Dough sheet is slit into 2 mm noodles between two grooved rolls. This is the one that the other drives. Positions are from the middle, with left negative.

- Mating roll: 24 mm across, axis 22.5 mm away. It has 38 grooves, 2.15 mm wide and 3.5 mm deep, centred from -77.81 mm in steps of 4.15 mm. Its lands are 2 mm wide.
- The rolls must shear the sheet, and leave room for strands 1.5 mm thick.
- A comb with 1.6 mm teeth clears this roll. The teeth are centred from +77.81 mm in steps of -4.15 mm and press on a floor 17 mm across.
- Bushes: bore 14 mm, from 81.2 to 91.2 mm on each side. End play about 0.2 mm at each end.
- A timing gear drives it at the left: 12 mm wide, from -91.7 mm, bore 12 mm with two flats 9 mm apart. It must be removable.
- Torque in a jam: 18 N m.
- Food contact, oiled. 20,000 a year.

The edges of the lands do the cutting, so they must be hard and the grooves exact. I turn the roll from mild steel, case-harden it, and grind lands and journals.

It is 24 mm across, which makes the lands overlap the mating ones by 1.5 mm. The 38 grooves are 2.15 mm wide and 3.5 mm deep, and the lands between them 2 mm. That leaves 0.075 mm on each side of a land and 2 mm of height for the strand. The pattern begins with a land at the right and ends with a gap at the left, so each land faces a groove.

The journals are 13.94 mm, with shoulders at 81 mm. At the left an 11.9 mm seat has two flats 8.9 mm apart for the gear, and an 8 mm groove for an E-clip. The flats run out to the end, so a disc cutter can mill them. Counting only an 8.9 mm round, 18 N m gives about 130 MPa there.

The part in CadQuery (millimetres):

```python
"""Rear cutter."""

import cadquery as cq

SIDES = -1, 1
RUN = 0.06
SINTER_SLIP = 0.1
BREAK = 0.5
GEAR_W = 12
CLIPS = {12: (23, 1.3), 8: (16, 1)}  # DIN 6799 groove: outside, thickness
SMALL_CLIP = 8
CLIP_PLAY = 0.05
CLIP_END = 3
HUB_PLAY = 0.2  # between the timing gear and its E-clip
CUTTER_D, LAND, GROOVE, LANDS = 24, 2, 2.15, 39
PITCH = LAND + GROOVE
ROOT_D, CUTTER_JOURNAL_D, CUTTER_PLAY = 17, 14, 0.2
TIMING_BORE, TIMING_FLAT, TIMING_W = 12, 1.5, 12
END_T = 10
END_PLAY = 0.3
FRAME_X = 81.5
END_X = FRAME_X - END_PLAY
CUTTER_HALF = END_X - CUTTER_PLAY
CUTTER_SHOULDER = END_X + END_T + 0.5
TIMING_CLIP = CUTTER_SHOULDER + TIMING_W + HUB_PLAY
GROOVES = [(k - LANDS / 2 + 0.75) * PITCH for k in range(LANDS - 1)]
LAST_LAND = GROOVES[-1] + GROOVE / 2 + LAND


def turned(steps, edge=BREAK):
    """A stepped round of (diameter, from, to), with both ends chamfered."""
    part = cq.Workplane("XY")
    for d, start, end in steps:
        part = part.union(cq.Workplane("XY", origin=(0, 0, start)).circle(d / 2).extrude(end - start))
    return part.faces("<Z or >Z").edges().chamfer(edge)


def clip_end(d, groove, at):
    """The steps of a shaft's left end from the face that its E-clip bears on."""
    width = CLIPS[groove][1] + CLIP_PLAY
    return [(groove, -at, -(at + width)), (d, -(at + width), -(at + CLIP_END))]


journal, seat = CUTTER_JOURNAL_D - RUN, TIMING_BORE - SINTER_SLIP
shaft = turned([
    (CUTTER_D, -LAST_LAND, CUTTER_HALF),
    (ROOT_D, -CUTTER_HALF, CUTTER_HALF),
    (journal, -CUTTER_SHOULDER, CUTTER_SHOULDER),
    (seat, -TIMING_CLIP, -CUTTER_SHOULDER),
    *clip_end(seat, SMALL_CLIP, TIMING_CLIP),
])

grooves = (
    cq.Workplane("XZ")
    .pushPoints([((CUTTER_D + ROOT_D) / 4, -z) for z in GROOVES])
    .rect((CUTTER_D - ROOT_D) / 2, GROOVE)
    .revolve(360, (0, 0), (0, 1))
)

height = seat / 2 - TIMING_FLAT
flats = (
    cq.Workplane("XY", origin=(0, 0, -CUTTER_SHOULDER))
    .pushPoints([(way * (height + CUTTER_D / 2), 0) for way in SIDES])
    .rect(CUTTER_D, CUTTER_D)
    .extrude(-2 * GEAR_W)
)

result = shaft.cut(grooves).cut(flats)
```
